Two doors meet in the middle of a classical grey cabinet, and each needs a handle in pale gold. Together the two should read as one round ornament. One shape must fit both doors, turned over: 3,000 a year.

Take x from the line where the doors meet; each door starts at x = 1.25. Each is 18 mm thick. Two M4 x 35 screws come through from behind at x = 18, 64 mm apart, symmetrical about the ornament's middle. Give them two diameters of thread.

A decorative groove circles the middle, its inner edge at a 71 mm radius, so stay inside that. Don't stand more than 28 mm off the door. Fingers need 18 mm behind whatever they hook.

Normal opening takes 20 N, but expect tugs of 100 N, possibly at the outer rim. The handle mustn't rock on the paint. Dry rooms.

An openwork half medallion with bosses is slow to machine, and 3,000 a year pays for a die. So it is cast in zinc, drilled and tapped, then plated.

The half disc has a 50 mm radius and a 3 mm plate, with 3 mm ribs behind the rim and the middle bar. Bosses 23 mm long leave 20 mm for fingers behind the ribs, and the whole stands 26 mm off the door.

A 100 N tug at the rim tries to tip the pull about its inner side. A web on each boss runs towards the doors' meeting line and puts that pivot about 13 mm from the screws. They then share 100 x 42 / 13, about 320 N. On round bosses alone, the lever would be about 4 mm and the force over 750 N.

The screw reaches 17 mm into the boss. The first 9 mm is cored clear, so 8 mm of thread engages: two diameters. Draft is 3 degrees on the plate, ribs and flutes, 1.5 on the bosses, with 0.8 mm fillets at the roots. Even 1 mm deep, flutes with upright sides would drag in the die; the draft takes about 0.05 mm a side. The ribs' free edges and the plate's back edge have a 0.5 mm radius, since fingers pull there with up to 100 N and sharp edges would bite. Beside the rim's rib, that radius and the root fillet take 1.3 mm. Slots run right out to the rim would leave 1.1 mm, so they end 0.5 mm sooner and leave 1.6.

The part in CadQuery (millimetres):

```python
"""Pull."""

import cadquery as cq

GAP = 2.5
DOOR_T = 18
PULL_R, PULL_T, PULL_RIM, PULL_DRAFT, PULL_EDGE = 50, 3, 6, 3, 0.6
FRET_BAR, FRET_SLOT, FRET_OPEN = 6, 5, 20
FLUTE_W, FLUTE_DEEP, FLUTE_XS = 4, 1, (10, 19, 28)
RIB_W, RIB_H, RIB_R = 3, 3, 48.5  # behind the rim and the middle bar
ROOT_FILLET = 0.8  # round ribs and bosses
FINGER_R = 0.5  # where fingers pull: the ribs' free edges and the plate's back edge
BOSS_D, BOSS_X, BOSS_PITCH = 10, 18, 64  # M4 at the standard 64 mm handle centres
BOSS_H = 20 + RIB_H  # room for fingers behind the ribs
HEEL_W, HEEL_X = 4, 4  # a web on each boss keeps the pull from rocking on the door
PULL_THREAD, PULL_PITCH, PULL_SCREW_L = 4, 0.7, 35
LEAD_D, LEAD_L = 5.5, 9  # each boss is cored clear of its screw ahead of the thread
PULL_TAPPED, PULL_DRILLED = PULL_SCREW_L - DOOR_T + 1.5, BOSS_H - 1  # the thread ends just past the screw's tip
BOSSES = [(BOSS_X, s * BOSS_PITCH / 2) for s in (1, -1)]


def pull_casting():
    field = PULL_R - PULL_RIM
    top = cq.Workplane("XY", origin=(0, 0, BOSS_H + PULL_T))
    back = cq.Workplane("XY", origin=(0, 0, BOSS_H))

    # one along the rim and three upright ones in each quarter
    flute_y = FRET_BAR / 2 + 2 * FRET_SLOT
    quarters = [(PULL_RIM + PULL_R / 2, s * (flute_y + PULL_R / 2)) for s in (1, -1)]
    flute_floor = cq.Workplane("XY", origin=(0, 0, BOSS_H + PULL_T - FLUTE_DEEP))
    rim_flute = (
        top.circle(field)
        .extrude(-FLUTE_DEEP, taper=PULL_DRAFT)
        .cut(flute_floor.circle(field - 0.75 * FLUTE_W).extrude(FLUTE_DEEP, taper=PULL_DRAFT))
    )
    flutes = (
        top.pushPoints([(x, 0) for x in FLUTE_XS])
        .rect(FLUTE_W, 2 * PULL_R)
        .extrude(-FLUTE_DEEP, taper=PULL_DRAFT)
        .intersect(top.circle(field - 1.5 * FLUTE_W).extrude(-FLUTE_DEEP, taper=PULL_DRAFT))
        .union(rim_flute)
        .intersect(top.pushPoints(quarters).rect(PULL_R, PULL_R).extrude(-FLUTE_DEEP, taper=PULL_DRAFT))
    )

    plate = (
        cq.Sketch()
        .circle(PULL_R)
        .push([(GAP / 2 + PULL_R, 0)])
        .rect(2 * PULL_R, 2 * PULL_R, mode="i")
        .reset()
        .rect(2 * FRET_OPEN, FRET_BAR + 2 * FRET_SLOT, mode="s")
        .push([(0, s * (FRET_BAR + FRET_SLOT) / 2) for s in (1, -1)])
        .slot(2 * (field - FINGER_R) - FRET_SLOT, FRET_SLOT, mode="s")  # clear of the rim rib's root fillet
        .reset()
        .clean()
        .vertices("<X")
        .fillet(1)
    )
    pull = (
        back.placeSketch(plate)
        .extrude(PULL_T, taper=PULL_DRAFT)
        .faces(">Z")
        .edges()
        .fillet(PULL_EDGE)
        .faces("<Z")
        .edges()
        .fillet(FINGER_R)
        .cut(flutes)
    )

    ribs = (
        cq.Sketch()
        .circle(RIB_R)
        .circle(RIB_R - RIB_W, mode="s")
        .rect(2 * RIB_R - RIB_W, RIB_W)
        .push([(FRET_OPEN + RIB_W / 2 + PULL_R, 0)])
        .rect(2 * PULL_R, 2 * PULL_R, mode="i")
        .reset()
        .clean()
        .vertices()
        .fillet(1)
    )
    pull = pull.union(
        back.placeSketch(ribs)
        .extrude(-RIB_H, taper=PULL_DRAFT)
        .faces("<Z")
        .edges()
        .fillet(FINGER_R)
    )

    bosses = (
        cq.Sketch()
        .push(BOSSES)
        .circle(BOSS_D / 2)
        .reset()
        .push([((HEEL_X + BOSS_X) / 2, y) for _, y in BOSSES])
        .rect(BOSS_X - HEEL_X, HEEL_W)
        .reset()
        .clean()
        .vertices("<X or >>X[1]")
        .fillet(1.5)
    )
    pull = pull.union(back.placeSketch(bosses).extrude(-BOSS_H, taper=PULL_DRAFT / 2))

    underside = pull.faces("|Z").filter(lambda f: abs(f.Center().z - BOSS_H) < 0.1).val()
    roots = [e for root in underside.innerWires() for e in root.Edges()]
    pull = pull.newObject(roots).fillet(ROOT_FILLET)

    leads = cq.Workplane("XY").pushPoints(BOSSES).circle(LEAD_D / 2).extrude(LEAD_L, taper=PULL_DRAFT)
    return pull.cut(leads)


pull = pull_casting()
for d, depth in ((PULL_THREAD - PULL_PITCH, PULL_DRILLED), (PULL_THREAD, PULL_TAPPED)):
    pull = pull.cut(cq.Workplane("XY").pushPoints(BOSSES).circle(d / 2).extrude(depth))

result = pull
```
